In the gripper of a sprue picker, a hardened steel wedge with a round shank slides out of the open lower end of an aluminium body and spreads two rollers. It needs a bearing there. The same part has to hold up the return spring. Heights are from the body's lower end.

- Body: bore 20 mm, open below; a vent hole enters it at 16 mm.
- Shank: 13.92 mm, stroke 14.5 mm.
- Spring: 18.5 mm outside, 1.6 mm wire, round the shank. It pushes down with up to 60 N and needs at least 30 mm when pressed.
- The spring's upper seat comes down to 40.5 mm.
- Little or no oil after assembly.
- 400 a year.

A steel shank that slides almost dry wants a softer partner that will not seize, so the guide is phosphor bronze, turned and parted from bar.

The bore is 14 mm, 0.08 mm over the shank. The press fit closes it by about 0.01 mm, which leaves 0.07 mm of play: free, yet close enough to keep the wedge between its rollers. The outside is 20.04 mm, a press fit in the body, because the spring is always trying to push the guide out of the open end.

The length is a compromise. The spring's space allows 10.5 mm at most; 8 mm gives it 32.5 mm when pressed and leaves the vent clear. The ring's 3 mm wall also makes the spring's seat, so no separate washer is needed.

Both ends have the same 0.3 mm chamfers, which start the press fit, lead the shank in, and let the ring go in either way up.

The part in OpenSCAD (millimetres):

```openscad
// Wedge guide.

$fn = 96;

LEAD = 0.3;  // chamfer of the ring's edges
PISTON_D = 20;
GUIDE_L = 8;
WEDGE_D = 14;

// A turned ring along z, its edges broken by lead.
module ring(bore, outside, length, lead = LEAD) {
    rotate_extrude()
        polygon([
            [bore / 2 + lead, 0],
            [outside / 2 - lead, 0],
            [outside / 2, lead],
            [outside / 2, length - lead],
            [outside / 2 - lead, length],
            [bore / 2 + lead, length],
            [bore / 2, length - lead],
            [bore / 2, lead]
        ]);
}

ring(WEDGE_D, PISTON_D + 0.04, GUIDE_L);
```
